Close the end of a motor module's housing against water and potting resin. The same part must serve both ends. "In" is from the module's outer edge; heights are from the middle plane and apply above and below.

- The housing stops 3.25 mm short of the joint plane; a gasket needs the last 0.25 mm.
- The covers' inside profile runs through (42, 11.05), (44.25, 13.3), (78.8, 13.3), (83.05, 17.55) and (96, 17.55), with corners R1, R3 and R1 at the middle three.
- The housing's outer wall starts 33 mm in. Plastic tooth plates lie over it at heights 9.55 to 11.05, run on to the module's end and reach 42 mm in.
- A steel end plate with its stack, 2 mm thick, lies flush with the module's end and reaches 40.3 mm in. Its M2.5 screws pass 37.5 mm in, at heights ±5.
- A link card, 30 x 1.6 mm, passes through, centred 65 mm in, at heights 1.8 to 3.4, above only.
- M3 threads: 90 mm in, heights ±9.
- 2,400 a year.

The cap fills the 3 mm between housing and gasket, so it starts as 3 mm 5052 sheet. Laser cutting gives the stepped outline and the window; only the recess and countersinks need milling.

The outline stays 0.1 mm inside the covers' profile across and 0.05 mm in height. That narrow gap is filled with sealant. Under the tooth plates the outline is level with the wall, at 9.55 mm. It is symmetrical about the middle plane, so turning the cap over suits the other end.

The window is 32 x 10 mm with R1.5 corners. The card gets 1 mm at each edge and 1.6 mm above it, and also fits when the cap is turned.

Beside the outer wall the face is recessed 2 mm, to 40.5 mm in. The steel end plate lies in it with 0.2 mm to spare, and its two screws pass through 2.9 mm holes and clamp the 1 mm left behind. The M3 screws are countersunk to 6.9 mm, because a raised head would stand in the gasket.

CAD program (FreeCAD, mm):

```python
"""End cap, drawn lying on its housing side.

x = 0 is the module's outer edge, and "in" runs toward -x. y is the height from the middle plane.
z runs out of the module, from the housing's end face.
"""

import math

import FreeCAD as App
import Part
from FreeCAD import Vector

MODULE_U = -96
COIL_Z, SENSOR_Z, FOOT_Z = 22.1 / 2, 15.3, 39.1 / 2
PLATE_T, COVER_T = 1.5, 2
COVER_R = COVER_T / 2  # in the covers' inside corners
CORE_Z, HUB_Z, ROOF_Z = COIL_Z - PLATE_T, FOOT_Z - COVER_T, SENSOR_Z - COVER_T
RISER_U = -78
RISER_BACK_U = RISER_U - 0.8  # an even wall
WALL_U = -33
ROOM_U = -42
SEAM = 0.25  # half of the joint between two modules
CAP_T = 3
CAP_SCREWS, CAP_HOLE_D, CAP_SINK_D = [(-90, -9), (-90, 9)], 3.4, 6.9
CAP_REBATE_U = -40.5
WALL_TIE_SCREWS = [(-37.5, -5), (-37.5, 5)]
COVER_HOLE_D = 2.9
END_TOOTH_W = 2
BAR_END = SEAM + END_TOOTH_W
LINK_U = -65
LINK_WINDOW = (32, 10)


def plan(points, z=0):
    """A face seen from above."""
    return Part.Face(Part.makePolygon([Vector(x, y, z) for x, y in points + points[:1]]))


def mirrored(points):
    return [(a, -b) for a, b in reversed(points)]


def rounded(solid, radius, corners=None):
    """The solid with all its upright edges rounded, or those nearest the given points."""
    edges = [e for e in solid.Edges if e.BoundBox.ZLength > CAP_T / 2]
    if corners:
        edges = [min(edges, key=lambda e: math.hypot(e.CenterOfMass.x - x, e.CenterOfMass.y - y)) for x, y in corners]
    return solid.makeFillet(radius, edges)


RISE = FOOT_Z - SENSOR_Z
COVER_BACK = [(ROOM_U, COIL_Z), (ROOM_U - ROOF_Z + COIL_Z, ROOF_Z), (RISER_BACK_U, ROOF_Z), (RISER_BACK_U - RISE, HUB_Z), (MODULE_U, HUB_Z)]
BACK_ROUNDS = list(zip(COVER_BACK[1:], (COVER_R, COVER_R + COVER_T, COVER_R)))

upper = [(WALL_U, CORE_Z), (ROOM_U - 0.1, CORE_Z), *((max(u - 0.1, MODULE_U), z - 0.05) for u, z in COVER_BACK)]
cap = plan(upper + mirrored(upper)).extrude(Vector(0, 0, CAP_T))
for corner, radius in BACK_ROUNDS:
    cap = rounded(cap, radius, [corner, *mirrored([corner])])

length, width = LINK_WINDOW
window = Part.makeBox(length, width, CAP_T, Vector(LINK_U - length / 2, -width / 2, 0))
cap = cap.cut(rounded(window, 1.5))

rebate_z = SEAM + CAP_T - BAR_END
rebate = Part.makeBox(2 * (WALL_U - CAP_REBATE_U), 2 * COIL_Z, CAP_T - rebate_z, Vector(CAP_REBATE_U, -COIL_Z, rebate_z))
cap = cap.cut(rebate)  # for the steel end plate

for x, y in WALL_TIE_SCREWS:
    cap = cap.cut(Part.makeCylinder(COVER_HOLE_D / 2, CAP_T, Vector(x, y, 0)))

sink_depth = (CAP_SINK_D - CAP_HOLE_D) / 2
for x, y in CAP_SCREWS:
    cap = cap.cut(Part.makeCylinder(CAP_HOLE_D / 2, CAP_T, Vector(x, y, 0)))
    cap = cap.cut(Part.makeCone(CAP_HOLE_D / 2, CAP_SINK_D / 2, sink_depth, Vector(x, y, CAP_T - sink_depth)))

result = cap.removeSplitter()
Part.show(result)
```
